Released by a latch, this part of a motor starter's overload relay must jump up 3 mm and open a contact. Heights are from the case's shelf, depths forward from the lid: guide walls stand 4.3 mm apart and the front wall is at 18 mm; a spring 4 mm across, 11 mm long when latched and then giving 3 N, stands on the shelf at depth 9 mm; the latch's foot comes from the left to 1 mm short of the middle, at height 17.5 mm and depths 4 to 11 mm; a stop is at 23.5 mm, within 3 mm of the lid. The contact leaf's front face is at depth 14.5 mm, its lower edge at 18.5 mm, and it must move 1.5 mm back, while a reset button pushes down with up to 15 N at depths 15 to 17.7 mm, ending at 17.6 mm; 50,000 a year.

Four things act on the plunger at different depths or heights, so it is a flat profile, 4 mm thick, with a step for each. Injection moulding in glass-filled polyamide gives an insulating part that slides dry between the guide walls.

- **Latch:** a notch 1.6 mm deep on the left forms the ledge, and the foot rests on 1 mm of it.
- **Contact:** the front nose has a 45° cam. It meets the leaf after 0.6 mm of the jump and has moved it the full 1.5 mm after about 2.1 mm. A 2 mm gap behind the nose leaves room for the leaf.
- **Reset:** the button presses on the flat top of the nose. Latched, the feet stand 0.8 mm above the shelf, so the button can push the ledge below the foot and let it swing in. Then the shelf takes the finger's force.
- **Spring:** it sits in a 5 mm wide opening between the two feet, on a 2.8 mm peg. The feet reach almost from lid to front wall, which keeps the plunger upright when the button presses off-centre.

The model, in build123d:

```python
"""Plunger. Jumps up when the latch lets go, and its nose lifts the contact leaf. Origin: midway between the guide walls, at the lid, 9.5 below the shelf; depths forward from the lid run toward -y."""

from build123d import *

DRAFT = 1
CUT = Mode.SUBTRACT
FRONT = -20.5
WALL = 2.5
INNER = FRONT + WALL
CONTROL = [(26.5, 46.5), (33, 23.5)]  # terminals 95 and 96: x, underside
CONTROL_TIP_UP = 6
SHELF_Z = 9.5
LEDGE_Z = 27
LEDGE = 1
OVERTRAVEL = 0.8
CAM_Y = -13
PLUNGER_Y = -9
SPRING_PEG = 2.8
TRIP_TIP_Z = CONTROL[1][1] + CONTROL_TIP_UP
RELAY_SPRING = (0.4, 4, 11, 17, 11)


def pm(half, middle=0):
    return middle - half, middle + half


def drafted(outline, span, axis="z", mode=Mode.ADD, draft=DRAFT):
    """Extrudes an outline along an axis from span[0] to span[1], narrowing by the draft."""
    plane, way = {"x": (Plane.YZ, 1), "y": (Plane.XZ, -1), "z": (Plane.XY, 1)}[axis]
    start, end = (way * s for s in span)
    face = outline.faces()[0]
    solid = Solid.extrude_taper(face, (0, 0, abs(end - start)), draft) if draft else Solid.extrude(face, (0, 0, abs(end - start)))
    return add(plane * Pos(0, 0, start) * (solid if end > start else solid.mirror(Plane.XY)), mode=mode)


def block(x, y, z, axis="z", r=0, mode=Mode.ADD, draft=DRAFT):
    """A drafted block between limits; it is widest at the first limit on its axis."""
    span, u, v = {"x": (x, y, z), "y": (y, x, z), "z": (z, x, y)}[axis]
    return prism([(u[0], v[0]), (u[1], v[0]), (u[1], v[1]), (u[0], v[1])], span, axis, r, mode, draft)


def box(x, y, z, axis="z", r=0, mode=Mode.ADD):
    return block(x, y, z, axis, r, mode, draft=0)


def prism(points, span, axis="z", r=0, mode=Mode.ADD, draft=DRAFT):
    anticlockwise = sum(a[0] * b[1] - a[1] * b[0] for a, b in zip(points, points[1:] + points[:1])) > 0
    with BuildSketch() as outline:
        Polygon(*(points if anticlockwise else points[::-1]), align=None)
        if r:
            fillet(outline.vertices(), r)
    return drafted(outline.sketch, span, axis, mode, draft)


def boss(at, d, span, axis="z", mode=Mode.ADD, draft=DRAFT):
    with BuildSketch() as outline:
        with Locations(at):
            Circle(d / 2)
    return drafted(outline.sketch, span, axis, mode, draft)


front, nose, seat, feet = INNER + 0.25, TRIP_TIP_Z - 1.6, SHELF_Z + RELAY_SPRING[4], SHELF_Z + OVERTRAVEL
with BuildPart() as plunger:
    prism([(front, feet), (-11.5, feet), (-11.5, seat), (-6.5, seat), (-6.5, feet), (-0.25, feet), (-0.25, LEDGE_Z + 3), (-11, LEDGE_Z + 3), (-11, nose - 4), (CAM_Y, nose - 4), (CAM_Y, nose - 2), (CAM_Y - 2, nose), (front, nose)], pm(2), "x", draft=0)
    box((-2, LEDGE - 1.4), (-11, 0), (LEDGE_Z, LEDGE_Z + 3), mode=CUT)
    boss((0, PLUNGER_Y), SPRING_PEG, (seat, seat - 4), draft=0)

result = plunger.part
```
